A thumb has to slide a flat steel catch bolt 6 mm towards the middle of a console's lid, and this part links the two; one serves each end of the lid, 8,000 a year. Take the front wall's outer face and the lid's mid-plane as datums. The bolt's holes, for 3 mm thread-forming screws, are 24 mm behind the wall's face, 178.5 and 162 mm from the mid-plane, and there is 14 mm of height between the bolt and the moulded floor above it.
The part passes through a slot in the 2.3 mm wall, from 171 to 180 mm out at the part's mid-height, whose ends stop it. The slot's top is 12.3 mm above the bolt. A coil spring with a 5.5 mm bore, 26 mm long when fitted, lies 10 mm behind the wall's face and presses the part outward from a rib 151 mm out, notched 4.6 mm wide, with 2.2 to 3.6 N.

One moulding in flame-retardant PC-ABS does four jobs. Outside the wall is a wedge, 23 mm long and 7.8 mm proud, with its steep side outward, where the thumb pushes. An opening through its height takes the bulk out of the wedge and leaves at most 3.1 mm of plastic, about as much as the 3 mm in the stem. For that it narrows to a corner 168 mm out, rounded to only 0.3 mm. With the corner 176 mm out and a 0.5 mm radius, 5.2 mm would be left at the opening's inner end, and the sloping front could sink there.

A 3 mm stem goes through the slot and stops against its ends, which gives the 6 mm of travel. Behind it, two 6.2 mm bosses take thread-forming screws through the bolt. Two screws keep the bolt from turning on the part.

A 4 mm rod stands 30 mm out from the stem, through the spring and the rib's notch, so the spring cannot buckle or fall out.

The part is 12 mm high and the same above and below its middle plane. The mould parts there, with 0.6° of draft each way, and the piece turned over fits the other end of the lid.

The model, in FreeCAD:

```python
"""Release. Thumb wedge, stem, two bosses for the bolt, and the rod that carries the spring.

x runs back, and x = 0 lies 13 mm behind the front wall's outer face. y runs outward from the lid's mid-plane.
z = 0 is the part's own middle plane.
"""

import math

import FreeCAD as App
import Part
from FreeCAD import Vector

BOSS_D = 6
PILOT_D = 2.4
DRAFT = 0.6
HEAD_X = (-13, 18)
BOLT_X = 11
STEM_Y = 180
STEM_T = 3
RELEASE_H = 12
RIB_Y = (151, 190)
SPRING_X = -3
SPRING_L = STEM_Y - STEM_T - RIB_Y[0]

BOLT_HOLES_Y = (STEM_Y - STEM_T / 2, 162)

UP = Vector(0, 0, 1)


def line(a, b):
    return Part.LineSegment(a, b).toShape()


def arc(a, b, c):
    return Part.Arc(a, b, c).toShape()


def outline(*corners):
    """Closed, anticlockwise list of edges from its corners: (x, y), or (x, y, radius)."""
    points = [Vector(c[0], c[1], 0) for c in corners]
    count = len(points)
    ends, arcs = [], []
    for i, (x, y, *r) in enumerate(corners):
        p = points[i]
        if not r:
            ends.append((p, p))
            arcs.append([])
            continue
        u = (points[i - 1] - p).normalize()
        v = (points[(i + 1) % count] - p).normalize()
        half = u.getAngle(v) / 2
        setback = r[0] / math.tan(half)
        middle = p + (u + v).normalize() * (r[0] / math.sin(half) - r[0])
        a, b = p + u * setback, p + v * setback
        ends.append((a, b))
        arcs.append([arc(a, middle, b)])
    edges = []
    for i in range(count):
        edges += arcs[i]
        edges.append(line(ends[i][1], ends[(i + 1) % count][0]))
    return edges


def drafted(edges, taper):
    """Solid from an anticlockwise outline at z = 0, narrowing by the taper towards both ends.

    Inside corners open into cones, outside corners stay sharp.
    """
    height = RELEASE_H / 2
    inset = height * math.tan(math.radians(taper))
    rise = UP * height
    starts, ends = [None] * len(edges), [None] * len(edges)
    walls = []

    for i, edge in enumerate(edges):
        before = edges[i - 1]
        corner = edge.valueAt(edge.FirstParameter)
        n0 = UP.cross(before.tangentAt(before.LastParameter))
        n1 = UP.cross(edge.tangentAt(edge.FirstParameter))
        if n0.cross(n1).z < -1e-6:
            ends[i - 1] = corner + n0 * inset + rise
            starts[i] = corner + n1 * inset + rise
            angle = math.degrees(n1.getAngle(n0))
            walls.append(line(corner, starts[i]).revolve(corner, UP, angle))
        else:
            top = corner + (n0 + n1) * (inset / (1 + n0.dot(n1))) + rise
            ends[i - 1] = starts[i] = top

    for edge, start, end in zip(edges, starts, ends):
        a = edge.valueAt(edge.FirstParameter)
        b = edge.valueAt(edge.LastParameter)
        if isinstance(edge.Curve, Part.Circle):
            angle = math.degrees(edge.LastParameter - edge.FirstParameter)
            walls.append(line(a, start).revolve(edge.Curve.Center, UP, angle))
        else:
            walls.append(Part.Face(Part.makePolygon([a, b, end, start, a])))

    rim = [e for w in walls for e in w.Edges if all(v.Z > height / 2 for v in e.Vertexes)]
    faces = walls + [Part.Face(Part.Wire(Part.sortEdges(rim)[0]))]
    faces += [f.mirror(Vector(0, 0, 0), UP) for f in faces]
    return Part.Solid(Part.Shell(faces))


face, stem = HEAD_X[0] - 0.3, STEM_Y - STEM_T
bolts = [Vector(BOLT_X, y, 0) for y in BOLT_HOLES_Y]

# Where the stem and the 2 mm web run into the bosses
boss_r = BOSS_D / 2 + 0.1
neck_x = BOLT_X - math.sqrt(boss_r**2 - (STEM_T / 2) ** 2)
web_dy = math.sqrt(boss_r**2 - 1)
web_y = (BOLT_HOLES_Y[0] - web_dy, BOLT_HOLES_Y[1] + web_dy)
web_left = [Vector(BOLT_X - 1, y, 0) for y in web_y]
web_right = [Vector(BOLT_X + 1, y, 0) for y in web_y]

# Wedge, stem, and the web between the two bosses
profile = outline(
    (neck_x, STEM_Y),
    (face, STEM_Y),
    (face, 186),
    (face - 7.5, 184, 0.8),
    (face - 7.5, 181, 2),
    (face - 1, 163),
    (face, 163),
    (face, stem),
    (neck_x, stem),
)[:-1]
diagonal = boss_r / math.sqrt(2)
profile += [
    arc(Vector(neck_x, stem, 0), bolts[0] - Vector(diagonal, diagonal, 0), web_left[0]),
    line(web_left[0], web_left[1]),
    arc(web_left[1], bolts[1] - Vector(0, boss_r, 0), web_right[1]),
    line(web_right[1], web_right[0]),
    arc(web_right[0], bolts[0] + Vector(boss_r, 0, 0), Vector(neck_x, STEM_Y, 0)),
]
release = drafted(profile, DRAFT)

# The openings widen towards both ends. The window leaves the wedge about as thick as the stem
window = outline((face - 1.5, 168, 0.3), (face - 2, 183, 0.5), (face - 5, 182, 0.5))
release = release.cut(drafted(window, -DRAFT))

pilot_r = PILOT_D / 2 - 0.03
pilot_end_r = pilot_r + RELEASE_H / 2 * math.tan(math.radians(DRAFT))
for bolt in bolts:
    for direction in (UP, -UP):
        release = release.cut(Part.makeCone(pilot_r, pilot_end_r, RELEASE_H / 2, bolt, direction))

# Spring rod
rod = Part.makeCylinder(2, SPRING_L + 5, Vector(SPRING_X, stem + 1, 0), Vector(0, -1, 0))

result = release.fuse(rod)
Part.show(result)
```
